One live, neutral or earth rail serves three C13 outlets in a block. All depths are from the outlets' front face, lengths from the middle outlet's pin.

- Pins 4 x 2 mm, the 4 mm side along the rail, at 0 and ±23.6 mm. They reach 12 mm deep, the earth pin 15 mm, through slots 2.4 mm wide at their inner end.
- The body's floor, 19.4 mm deep, stops the rail moving forward. A 1.4 mm wide ridge backs it at 22.0 mm. Partitions leave 5.8 mm across.
- A 1.8 mm copper bus wire runs parallel to the rail, 37.5 mm deep, to be soldered. The way to it is through slots 5.4 mm wide, from 30.3 to 32.5 mm out at each end.

The rail carries up to 10 A. A plug with three pins, each in its own rail, must pull out with 10 to 50 N in total. Air is at up to 45 °C. One shape should do for all poles: 300,000 a year.

Spring, conductor and solder joint in one piece point to phosphor bronze. It is 0.6 mm strip, ready tinned, cut in a progressive die and closed on a multi-slide. Leaf bends are 1.2 mm inside, twice the thickness.

Each pin meets two leaves 7 mm wide, which close to 0.64 mm. A 2 mm pin spreads each by 0.68 mm, at an estimated 9 N. Three pins then pull out with 6 x 9 x 0.27 = 15 N, or 24 N at a friction coefficient of 0.45. Root stress is 9 x 12.1 / 0.42 = 260 MPa, so the leaves stay elastic. Their lips open to 2.4 mm, matching the slot, so a pin can't strike their ends.

Between outlets a low rim stays on the web and bears on the body's floor. A tag at each end turns back to the bus wire, so current enters from both sides through necks of 1.2 mm². Each tag ends in a fork, whose prongs are pinched over the wire before soldering.

The part in CadQuery (millimetres):

```python
"""Contact rail: the web's back is z = 0, 22.0 mm behind the outlets' front face, and plugs come from +z.

FLOOR_Z, RAIL_Z and BUS_Y count from a plane 4 mm behind that face.
The forks are drawn as pinched over the bus wire; the rail is made with their prongs parallel, 1.9 mm apart.
"""

from math import cos, radians, sin
import cadquery as cq

OUTLET_PITCH = 23.6
OUTLETS = [-OUTLET_PITCH, 0, OUTLET_PITCH]
BOSS_H = 18
NIP = 0.04  # how far a face that presses is drawn into its seat
FLANGE_T = 4
FLOOR_T = 1.4
GROOVE_Z = FLANGE_T - BOSS_H
FLOOR_Z = GROOVE_Z - FLOOR_T
BUS_D = 1.8
BUS_Y = 33.5
STRIP, STRIP_R, WEB, RIM = 0.6, 1.2, 2, 0.6
LEAF_W, LEAF_L, LEAN, LIP = 7, 12.5, 8.5, 1.3  # the leaves close to 0.6, 7.4 behind the outlet's face; each presses a pin with about 9 N
FLARE = LEAN + 30  # the lips open as wide as the slot before them, so a pin can't land on their ends
RAIL_Z = FLOOR_Z + NIP - (STRIP + STRIP_R) * (1 + sin(radians(LEAN))) - RIM * cos(radians(LEAN))  # the rims bear on the body's floor
CHANNEL = OUTLET_PITCH + LEAF_W / 2  # half length
RELIEF, TAG_ROOT, TAG_R, TAG_W, TAG_L = 0.6, 1.1, 1.8, 4.8, BUS_Y + RAIL_Z
TAG_BEND = CHANNEL + RELIEF + TAG_ROOT
TAG_X = TAG_BEND + TAG_R + STRIP / 2
FORK, PRONG_L, LEAD_IN, PINCH = BUS_D + 0.1, 3, 0.6, 0.75  # a fork's prongs are pinched shut over the bus wire before it is soldered
PRONG = [(FORK / 2, 0), (FORK / 2, PRONG_L - LEAD_IN), (FORK / 2 + LEAD_IN, PRONG_L), (TAG_W / 2, PRONG_L), (TAG_W / 2, 0)]


def polar(point, distance, angle):
    """The point at a distance and an angle from another."""
    return (point[0] + distance * cos(radians(angle)), point[1] + distance * sin(radians(angle)))


def rail_section(leaf, length):
    """The rail across its length: with the leaves, or only the low rim between them."""
    outer_r = STRIP_R + STRIP
    root = (WEB / 2, outer_r)  # centre of the bend beside the web
    half = (
        cq.Workplane("YZ", origin=(-length / 2, 0, 0))
        .moveTo(0, 0)
        .lineTo(WEB / 2, 0)
        .threePointArc(polar(root, outer_r, (LEAN - 90) / 2), polar(root, outer_r, LEAN))
    )
    if leaf:
        throat = polar(polar(root, STRIP_R + outer_r, LEAN), LEAF_L, 90 + LEAN)  # centre of the bend below the lip
        start, end = 180 + LEAN, 180 + LEAN - FLARE
        middle = (start + end) / 2
        half = (
            half.lineTo(*polar(throat, STRIP_R, start))
            .threePointArc(polar(throat, STRIP_R, middle), polar(throat, STRIP_R, end))
            .lineTo(*polar(polar(throat, STRIP_R, end), LIP, end - 90))
            .lineTo(*polar(polar(throat, outer_r, end), LIP, end - 90))
            .lineTo(*polar(throat, outer_r, end))
            .threePointArc(polar(throat, outer_r, middle), polar(throat, outer_r, start))
        )
    else:
        half = (
            half.lineTo(*polar(polar(root, outer_r, LEAN), RIM, 90 + LEAN))
            .lineTo(*polar(polar(root, STRIP_R, LEAN), RIM, 90 + LEAN))
        )
    return (
        half.lineTo(*polar(root, STRIP_R, LEAN))
        .threePointArc(polar(root, STRIP_R, (LEAN - 90) / 2), (WEB / 2, STRIP))
        .lineTo(0, STRIP)
        .close()
        .extrude(length)
        .mirror("XZ", union=True)
    )


rail = rail_section(False, 2 * CHANNEL)
leaves = rail_section(True, LEAF_W)
for x in OUTLETS:
    rail = rail.union(leaves.translate((x, 0, 0)))
rail = rail.union(cq.Workplane("XY").box(2 * TAG_BEND, WEB, STRIP, centered=(True, True, False)))

# a solder tag at each end
bend = (TAG_BEND, -TAG_R)
tag = (
    cq.Workplane("XZ", origin=(0, TAG_W / 2, 0))
    .moveTo(CHANNEL + RELIEF, STRIP)
    .lineTo(TAG_BEND, STRIP)
    .threePointArc(polar(bend, TAG_R + STRIP, 45), (TAG_X + STRIP / 2, -TAG_R))
    .lineTo(TAG_X + STRIP / 2, -TAG_L)
    .lineTo(TAG_X - STRIP / 2, -TAG_L)
    .lineTo(TAG_X - STRIP / 2, -TAG_R)
    .threePointArc(polar(bend, TAG_R, 45), (TAG_BEND, 0))
    .lineTo(CHANNEL + RELIEF, 0)
    .close()
    .extrude(TAG_W)
)

# forks for the bus wire
wire = cq.Workplane("YZ", origin=(TAG_X - STRIP, 0, -TAG_L)).circle(FORK / 2).extrude(2 * STRIP)
prong = (
    cq.Workplane("YZ", origin=(TAG_X - STRIP / 2, 0, 0))
    .polyline([(y - PINCH * z / PRONG_L, -TAG_L - z) for y, z in PRONG])
    .close()
    .extrude(STRIP)
)
tag = tag.cut(wire).union(prong).union(prong.mirror("XZ"))

result = rail.union(tag).union(tag.mirror("YZ"))
```
